Design the rail that ties one side of a 480 mm long robot frame to a workshop floor; two are used per robot, 200 a year. Measured from the rail's middle, the frame's 80 mm wide skid has upright M12 bolts at 100 mm each way with their heads underneath, and the floor has M16 anchors either 295 mm or 345 mm each way, depending on the site. A hard stop of the arm can pull one rail upward with 5.2 kN, the rail may raise the frame by 50 mm at most, and it gets moved from site to site.

I use S235 channel, 80 × 45 mm with 6 mm walls, laid with its flanges down. It matches the skid's width, raises the frame 45 mm and leaves 39 mm under the web for the M12 heads.

The rail is sawn to 750 mm and drilled in a jig. Four 18 mm holes at 295 and 345 mm each way suit both kinds of site; the nearer ones lie 55 mm beyond the frame's end, which leaves room for a spanner. Two 13.5 mm holes take the frame's bolts.

Along the rail, the worst case is uplift on the wide anchors. Half of 5.2 kN acts 245 mm from the frame bolt, which is 637 Nm. Through the bolt hole the section modulus is about 5,700 mm³, so the stress is 112 MPa, under half of yield.

Across the rail, the web alone is too weak for tightening the anchors. At 100 Nm an M16 anchor pulls with about 31 kN; on a strip of web 100 mm long, less the hole, held by the flanges 68 mm apart, that is 264 Nm on 492 mm³, or about 540 MPa, over twice yield. So a 39 mm long steel tube, 45 mm outside and 20 mm inside, stands under each of the four anchor holes, flush with the flanges' edges, and carries the clamping force to the floor. It is welded to the web on the side away from its neighbour, which is only 5 mm off. Its end of 1,276 mm² presses on the floor with 24 MPa, which C25/30 concrete bears; a thinner tube would crush the rim of the anchor's hole.

The model, in build123d:

```python
"""Floor rail, built upside down: the web's outer face lies at z = 0 and the flanges point up; x runs along the rail from its middle."""

from build123d import *

CLEAR = {3: 3.4, 4: 4.5, 5: 5.5, 6: 6.6, 8: 9, 10: 11, 12: 13.5}  # ISO 273
RAIL, RAIL_WALL, RAIL_LENGTH = (80, 45), 6, 750
RAIL_BOLTS = [(-100, 0), (100, 0)]
ANCHORS = [(x, 0) for x in (-345, -295, 295, 345)]
ANCHOR_TUBE = (45, 20)  # outside, inside
FLIP = Rot(180, 0, 0)
FROM_TOP = (Align.CENTER, Align.CENTER, Align.MAX)


def under(z):
    return Plane.XY.offset(z), -1


def mouths(side, points):
    plane, out = side
    return [plane.location * Pos(*p) * (FLIP if out < 0 else Pos()) for p in points]


features = []  # the feature tree of the pieces built so far


def note(kind, **sizes):
    features.append(dict(kind=kind, **sizes))


def sink(places, d, depth):
    with Locations(*places):
        Cylinder(d / 2, depth, align=FROM_TOP, mode=Mode.SUBTRACT)


def drilled(side, points, d, depth, through=True, reamed=False, **how):
    sink(mouths(side, points), d, depth)
    note("hole", places=mouths(side, points), d=d, depth=depth, through=through, reamed=reamed, **how)


with BuildPart() as part:
    with BuildSketch(Plane.YZ):
        Rectangle(*RAIL, align=(Align.CENTER, Align.MIN))
        with Locations((0, RAIL_WALL)):
            Rectangle(RAIL[0] - 2 * RAIL_WALL, RAIL[1], align=(Align.CENTER, Align.MIN), mode=Mode.SUBTRACT)
    extrude(amount=RAIL_LENGTH / 2, both=True)
    with BuildSketch(Plane.XY.offset(RAIL_WALL)):  # tubes welded to the web keep the anchors from bending it
        with Locations(*ANCHORS):
            Circle(ANCHOR_TUBE[0] / 2)
            Circle(ANCHOR_TUBE[1] / 2, mode=Mode.SUBTRACT)
    extrude(amount=RAIL[1] - RAIL_WALL)
    drilled(under(0), ANCHORS, 18, RAIL_WALL)  # M16 anchors
    drilled(under(0), RAIL_BOLTS, CLEAR[12], RAIL_WALL)

result = part.part
```
